On one side of a toy's gearbox the motor sits 27.7 mm from the first reduction gear, and something must bridge that gap without changing the ratio. The motor has a 10-tooth pinion and the reduction gear a 30-tooth wheel, both acetal, module 0.5 and 3.6 mm wide. A fixed 2 mm steel pin stands on the line between them, 11.5 mm from the motor's axis, in a space 20.9 mm high. The ribs that hold the pin are 5.8 mm apart, and the mating teeth start 0.2 mm from the outer one. The motor turns at 9,900 rpm and gives 2.8 mN·m at most; 100,000 a year.

An idler's tooth count drops out of the ratio, so the gap alone decides it. With 36 teeth the wheel reaches the pinion at 11.5 mm. It meets the 30-tooth wheel at 16.2 mm, slightly closer than the pitch circles, because both wheels have their teeth shifted inward. At 18.7 mm over the tips it fits the height.

The load is small, 2.8 / 2.5 = 1.1 N per mesh, but the gear turns at 2,750 rpm. PA6 against two acetal neighbours suits that.

The wheel is 3.6 mm wide with a 1.2 mm web. Alone it could wander 2.2 mm along the pin and lose over half its mesh, so a 4.3 mm sleeve extends its hub toward the inner rib. That makes 5.4 mm in all and leaves 0.4 mm of float. It is injection moulded, with a 2.16 mm bore.

The part in CadQuery (millimetres):

```python
"""Idler gear. Z runs along the pin toward the outer rib; the faces of the inner and outer ribs lie at z = 1.6 and 7.4."""

import math
import cadquery as cq

DRAFT = 0.6
SLOPE = math.tan(math.radians(DRAFT))
MODULE = 0.5
BACKLASH = 0.1
SHIFT = 0.3  # pinions plus, wheels minus
PINION = 10
IDLE = 36
GEAR_PIN = 2.0
INNER_RIB = (12.6, 15.0)
IDLE_RIB = (15.2, 16.8)
INNER_ROW, OUTER_ROW = (15.2, 18.2), (18.8, 22.4)  # the two rows of gears
GEAR_WEB = 1.2


def post(d, root, tip):
    """A drafted round post that has the diameter d at z = root."""
    return (
        cq.Workplane("XZ")
        .polyline([(0, root), (d / 2, root), (d / 2 - abs(tip - root) * SLOPE, tip), (0, tip)])
        .close()
        .revolve(360, (0, 0), (0, 1))
    )


def involute(teeth, low):
    """Spur teeth of 20 degrees; the first points along X."""
    shift, angle = SHIFT if teeth == PINION else -SHIFT, math.radians(20)
    pitch = MODULE * teeth / 2
    base, root, tip = pitch * math.cos(angle), pitch + MODULE * (shift - 1.25), pitch + MODULE * (shift + 0.95)
    middle = (base + tip) / 2

    def flank(r, side, k):
        roll = math.acos(min(1, base / r))
        half = (MODULE * (math.pi / 2 + 2 * shift * math.tan(angle)) - BACKLASH / 2) / (2 * pitch)
        half += math.tan(angle) - angle - math.tan(roll) + roll
        turn = 2 * math.pi * k / teeth + side * half
        return r * math.cos(turn), r * math.sin(turn)

    outline = cq.Workplane("XY", origin=(0, 0, low)).moveTo(*flank(root, -1, 0))
    for k in range(teeth):
        if k > 0:
            outline = outline.lineTo(*flank(root, -1, k))
        outline = (
            outline.lineTo(*flank(base, -1, k))
            .threePointArc(flank(middle, -1, k), flank(tip, -1, k))
            .lineTo(*flank(tip, 1, k))
            .threePointArc(flank(middle, 1, k), flank(base, 1, k))
            .lineTo(*flank(root, 1, k))
        )
    return outline.close()


def spur_wheel(teeth, row, hub=4.4):
    """A webbed wheel in one of the two rows; Z is the distance from the inner row's face."""
    low, high = (x - INNER_ROW[0] for x in row)
    rim, web = MODULE * teeth / 2 - 2, GEAR_WEB
    wheel = involute(teeth, low).extrude(high - low)
    for face, way in ((low, 1), (high, -1)):
        pocket = (
            cq.Workplane("XY", origin=(0, 0, face))
            .circle(rim)
            .circle(hub / 2)
            .extrude(way * (high - low - web) / 2)
        )
        wheel = wheel.cut(pocket)
    return wheel


GEAR_LONG = OUTER_ROW[1] - INNER_ROW[0]

result = (
    spur_wheel(IDLE, OUTER_ROW)
    .union(post(4.3, GEAR_LONG - 1, IDLE_RIB[1] - INNER_RIB[1]))
    .faces(">Z")
    .workplane(origin=(0, 0, 0))
    .hole(GEAR_PIN + 2 * 0.08)
)
```
